- Four of these hang under the rising plate of a small lift and keep it from moving sideways. 4,000 are needed a year.
- Datum: the plate's underside, z up, mm.
- The plate is 12 thick. For each post it has an 18 H7 seat, 4 deep, and from there an 11 mm hole up to a countersink for an M10 head. A bearing covers the plate's top, which must stay flat.
- Each post slides in a lined bush, 20 in bore and 40 long. With the lift down, the bush lies from z -18.5 to z -58.5. The lift rises by 70.4.
- The chassis floor is at z -142 with the lift down.
- Side force: 1.25 kN in all at mid-stroke. Play may leave it to two posts, at 630 N each.
- The seats and bushes of the four posts may be out of line by 0.2 in all.

The post must still fill its bush with the lift up: 58.5 + 70.4 = 128.9 mm, so I make it 130 long. The last 2 mm taper, to enter the bush, and 39 of its 40 mm stay covered at the top.

It is turned from hardened shaft steel and ground. The running diameter is 19.75 in the 20 mm bush; that play of 0.25 takes up the 0.2 by which four posts can be out of line, so they don't jam.

The upper end is a spigot, 18.03 across, pressed into the seat. An M10 thread, 20 deep, lets a countersunk screw draw its end onto the seat's floor. The shoulder stops 0.5 short of the plate, so that the end bears and not both.

The bending peaks a little after mid-stroke, with 570 N on each of two posts and the bush's middle 83 mm below the plate: 570 × 83 = 47 N m. Over the drilled spigot's 520 mm³ that gives about 90 MPa, which is low for this steel.

CAD program (CadQuery, mm):

```python
"""Guide post. Its shoulder stands clear of the plate, so that its end bears."""

import cadquery as cq

GUIDE_D = 20
GUIDE_L = 130
GUIDE_SPIGOT = 18
GUIDE_SEAT, GUIDE_SCREW, GUIDE_THREAD = 4, 10, 20  # a screw draws each post's end onto the floor of its seat in the plate
GUIDE_PLAY = 0.25  # the seats and bushes of the four posts may be out of line by 0.2 in all
PITCH = {3: 0.5, 4: 0.7, 5: 0.8, 6: 1, 8: 1.25, 10: 1.5}


def tapped(m, depth):
    """A blind thread, and the core hole that runs three pitches past it."""
    core, end = round(m - PITCH[m], 1) / 2, depth + 3 * PITCH[m]
    return turned([(0, 0), (m / 2, 0), (m / 2, -depth), (core, -depth), (core, -end), (0, -end)])


def turned(profile):
    """The solid of a half section [(radius, z), ...] about the z axis."""
    return cq.Workplane("XZ").polyline(profile).close().revolve(360, (0, 0), (0, 1))


GUIDE_POST = [(0, -GUIDE_L), (GUIDE_D / 2 - 1, -GUIDE_L), ((GUIDE_D - GUIDE_PLAY) / 2, 2 - GUIDE_L), ((GUIDE_D - GUIDE_PLAY) / 2, -0.5), (GUIDE_SPIGOT / 2 + 0.015, -0.5), (GUIDE_SPIGOT / 2 + 0.015, GUIDE_SEAT - 1), (GUIDE_SPIGOT / 2 - 0.3, GUIDE_SEAT), (0, GUIDE_SEAT)]

result = turned(GUIDE_POST).cut(tapped(GUIDE_SCREW, GUIDE_THREAD).translate((0, 0, GUIDE_SEAT)))
```
